A folded heat shield hangs over the exhaust silencer on a bulkhead. Both its ends are open, and hoses pass nearby. Close them, one piece per end, 20 a year.

Datum: the middle of the silencer's foot on the bulkhead's face, x away from the bulkhead, z up. The shield is 1.9 mm stainless 304. Its outside reaches x = 217 and z = ±110. Its upper outer corner is a bend with an outside radius of 3.9 mm; the lower one is a square joint, where the shield's floor is welded on. Next to the bulkhead it turns out into flanges; those bends begin at x = 4. The silencer's end stays 22 mm inside the closed end. Its skin may reach 400 °C, with rain on it at times. The piece carries only its own weight and engine vibration.

The plate lies against the shield's cut edges and is welded there. It is 216 mm deep and 220 mm high, and covers the section but for the last 1 mm at the bulkhead.

Material follows the heat and the neighbour. Paint would burn off at such temperatures, and plain steel would then rust. Stainless 304 needs no finish and welds to the 304 shield without a mixed joint. The same 1.9 mm sheet heats and melts evenly with the shield's edge, and both can be cut in one job.

The two corners away from the bulkhead have a 4 mm radius, to follow the shield's 3.9 mm bend at the top. At the square joint below, the round stops 1.7 mm short of the corner, but still laps the joint's inside by 1 mm. Toward the bulkhead the plate runs on to x = 1, with square corners. If it stopped at x = 6, where the shield is still flat, it would leave a slit 6 mm wide and 216 mm high at each end. At x = 1 the cut edges of the flange bends still back it by 0.6 mm, and the last 1 mm stays open, to let the flanges seat on the bulkhead. It is a flat laser blank without holes or folds.

The model, in CadQuery:

```python
"""Shield end, drawn flat about the middle of the silencer's foot. Here x runs toward the bulkhead, so the plate lies at negative x, and y is up."""

import cadquery as cq

T2 = 1.9
SHIELD_X = -215
SHIELD_HALF = 108


def make_shield_end():
    """Its square edge stops 1 short of the bulkhead, so that the shield's flanges seat."""
    x, y = SHIELD_X - T2, SHIELD_HALF + T2
    return (
        cq.Workplane("XY")
        .moveTo((x - 1) / 2, 0)
        .rect(-1 - x, 2 * y)
        .extrude(T2)
        .edges("|Z and <X")
        .fillet(4)
    )


result = make_shield_end()
```
